- The dark front plate round a machine's touch screen and its two push buttons.
- Datum: the screen's centre on the plate's outer face; x across, y up the face.
- It sits behind a window in a plastic fascia, 318 wide and 260 high with 25 mm corners, centred at y = 25. The joint between them must keep rain out.
- The screen's glass is 182 × 122 mm and stands 5 mm in front of its own flange, 202 × 142, which lies against the plate's back. Glass and plate should be level.
- The buttons need holes of 22.3 mm at x = ±128, y = 6, and are clamped by nuts from behind. One is an emergency stop that gets struck.
- Outdoors, in sun and rain. 300 a year.

Acrylic comes as black, glossy, weatherproof sheet, and a laser cuts it with clean edges, so no mould or paint is needed for 300.

The step of the screen sets the thickness: 5 mm brings plate and glass level. The opening is 0.3 mm larger than the glass all round.

The outline is 340 × 282 mm with 36 mm corners. It overlaps the fascia's window by 11 mm on every side, which gives the bond a broad, unbroken band against rain and hides its edge.

About 25 mm of sheet remain between the screen's opening and each button hole. The buttons sit 31 mm from the window's edge, so a blow on the stop button goes into the bonded rim over a short way. But the plate lies behind the fascia, so the blow pulls the bond open. If 500 N fall on the nearest 100 mm of the 11 mm band, that is 0.45 MPa on average, and more at its inner edge. Foam tape is good for only about 0.1 MPa under such loads, so the band needs a structural adhesive that suits acrylic and the fascia's PC-ABS.

ISO 13850 asks for yellow behind the emergency stop's red head, and the bare sheet would give it only black. So the stop, at x = 128, gets a self-adhesive ring of yellow outdoor film round the button's 29 mm collar, 60 mm outside and 30 mm inside. The head is 40 mm across, which leaves 10 mm of yellow in view all round. The ring's radius of 30 mm fits within the 31 mm to the window's edge and the 36 mm to the screen's opening. It is stuck on before the button is fitted, as the head doesn't pass through it.

The model, in OpenSCAD:

```openscad
// Black panel. The window's height and the two Z values are upright; the face leans back by FACE_LEAN, so they are stretched along it.

$fn = 96;

FACE_LEAN = 9.5;
WINDOW = [318, 256];
WINDOW_Z = 790;
WINDOW_R = 25;
WINDOW_LAP = 11;
BLACK_T = 5;
DISPLAY = [182, 122];
DISPLAY_Z = 765;
BUTTON_X = 128;
BUTTON_RISE = 6;
BUTTON_HOLE = 22.3;

stretch = 1 / cos(FACE_LEAN);

module rounded_rectangle(size, r) {
    offset(r = r)
        square([size[0] - 2 * r, size[1] - 2 * r], center = true);
}

translate([0, 0, -BLACK_T])
    linear_extrude(height = BLACK_T)
        difference() {
            translate([0, (WINDOW_Z - DISPLAY_Z) * stretch])
                rounded_rectangle([WINDOW[0] + 2 * WINDOW_LAP, WINDOW[1] * stretch + 2 * WINDOW_LAP], WINDOW_R + WINDOW_LAP);
            rounded_rectangle([DISPLAY[0] + 0.6, DISPLAY[1] + 0.6], 2);
            for (x = [-BUTTON_X, BUTTON_X])  // the stop, at +x, gets a ring of yellow film, 60 outside and 30 inside, which is not drawn
                translate([x, BUTTON_RISE])
                    circle(d = BUTTON_HOLE);
        }
```
